Small gear wanted for the brush shaft of a pool robot.

It is driven by a gear of 90 teeth, module 1.25, 20 degrees, 7.5 mm wide, at a centre distance of 66.9 mm. That gear turns at 60 rpm, and the brush should reach about 320 rpm, both ways. Working torque on the brush is 0.2 N m; if it jams, 0.66 N m.

The shaft is 10 mm stainless bar with a 3 mm cross hole, 8 mm inboard of the big gear's middle plane. Along the shaft you have the room between two bulkheads, 5.7 mm outward and 13.6 mm inboard of that same plane. A guard below leaves a radius of 13 mm.

Some grit and pool water will get in. Yearly need: 20,000.

From 60 to about 320 rpm with 90 teeth means 17 teeth, which also fits the centre distance. It is about the fewest that 20 degree teeth allow without undercutting. The tip circle is 23.75 mm, so 1.1 mm remains to the guard.

At a jam the teeth carry 0.66 / 0.0106 = 62 N at the pitch circle. Near the tip of a single tooth it is 56 N, 2.7 mm above a root 1.8 mm thick: 6 x 56 x 2.7 / (7.5 x 1.8²) = roughly 37 N/mm² over a 7.5 mm face. Acetal, good for some 60 N/mm², runs wet, and is moulded to size without cutting teeth.

Sharp corners at the tooth roots could double that stress to about 74 N/mm² and crack a tooth at a jam, so the roots have a radius of 0.3 mm. The peak is then about 1.3 x 37 = 48 N/mm², which acetal holds, and the big gear's tips, 0.31 mm off the root circle, still clear.

A pin through the teeth would weaken them. The torque therefore enters through a hub, 16 mm across and 8.5 mm long, beside the teeth. Its 3 mm cross hole meets the one in the shaft. The pin presses on the 3 mm hub wall with about 6 N/mm².

The bore is tightest between hub and teeth, at 10.08 mm, and opens slightly both ways for the core pins, with a lead-in at the hub's end.

The model, in FreeCAD:

```python
"""Brush pinion. z runs outward along the shaft from the teeth's inboard face, 3.75 mm inboard of the big gear's middle plane."""

import math
import FreeCAD as App
import Part
from FreeCAD import Vector

PIN_DRAFT = 0.6  # degrees, on the hub and the bore
AXLE_D = 10
PIN_D = 3
MODULE = 1.25
PINION_TEETH = 17
BACKLASH = 0.35
ROOT_R = 0.3  # at the foot of the teeth, where a sharp corner could crack at a jam
GEAR_W = 7.5
PULLEY_HUB_D = 16
PULLEY_HUB_L = 8.5
SIDES = (1, -1)


def lean(angle, depth):
    return depth * math.tan(math.radians(angle))


def polar(r, angle):
    return Vector(r * math.cos(math.radians(angle)), r * math.sin(math.radians(angle)), 0)


def peg(d, z0, z1, draft=PIN_DRAFT):
    """A round boss or core pin, d across at z0, that narrows toward z1 by the draft."""
    height = abs(z1 - z0)
    return Part.makeCone(d / 2, d / 2 - lean(draft, height), height, Vector(0, 0, z0), Vector(0, 0, z1 - z0))


def pin_hole(z):
    return Part.makeCylinder(PIN_D / 2, 2 * PULLEY_HUB_D, Vector(-PULLEY_HUB_D, 0, z), Vector(1, 0, 0))


def pinned_bore(z0, z1):
    """The bore for an axle: it opens both ways from z = 0, with a lead-in at z0."""
    r = AXLE_D / 2 + 0.04
    inner_r = r + lean(PIN_DRAFT, -z0)
    lead_in = Part.makeCone(r + 0.6, inner_r, 0.5, Vector(0, 0, z0))
    lower = Part.makeCone(inner_r, r, -z0 - 0.5, Vector(0, 0, z0 + 0.5))
    upper = Part.makeCone(r, r + lean(PIN_DRAFT, z1), z1)
    return lead_in.multiFuse([lower, upper])


def gear_face(teeth):
    """Involute teeth of 20 degrees, the first one on +x."""
    pitch_r = MODULE * teeth / 2
    base, tip, root = pitch_r * math.cos(math.radians(20)), pitch_r + MODULE, pitch_r - 1.25 * MODULE
    involute = lambda r: math.degrees(math.sqrt((r / base) ** 2 - 1) - math.acos(base / r))
    half = lambda r: 90 / teeth - math.degrees(BACKLASH / 4 / pitch_r) + involute(pitch_r) - involute(max(r, base))
    start, edges = max(base, root), []
    for k in range(teeth):
        at = lambda r, side, tooth=k: polar(r, tooth * 360 / teeth + side * half(r))
        for side in SIDES:
            edges.append(Part.Arc(at(start, side), at((start + tip) / 2, side), at(tip, side)).toShape())
            if start > root:
                edges.append(Part.LineSegment(at(root, side), at(start, side)).toShape())
        edges.append(Part.Arc(at(tip, -1), at(tip, 0), at(tip, 1)).toShape())
        edges.append(Part.Arc(at(root, 1), at(root, 0, k + 0.5), at(root, -1, k + 1)).toShape())
    return Part.Face(Part.Wire(Part.sortEdges(edges)[0]))


pinion = gear_face(PINION_TEETH).extrude(Vector(0, 0, GEAR_W))
roots = [
    e for e in pinion.Edges
    if e.BoundBox.ZLength > GEAR_W / 2
    and math.hypot(e.CenterOfMass.x, e.CenterOfMass.y) < MODULE * (PINION_TEETH / 2 - 1)
]
pinion = pinion.makeFillet(ROOT_R, roots)
pinion = pinion.fuse(peg(PULLEY_HUB_D, 0, -PULLEY_HUB_L)).removeSplitter()
pinion = pinion.cut(pinned_bore(-PULLEY_HUB_L, GEAR_W))
pinion = pinion.cut(pin_hole(-PULLEY_HUB_L / 2))

result = pinion.removeSplitter()
Part.show(result)
```
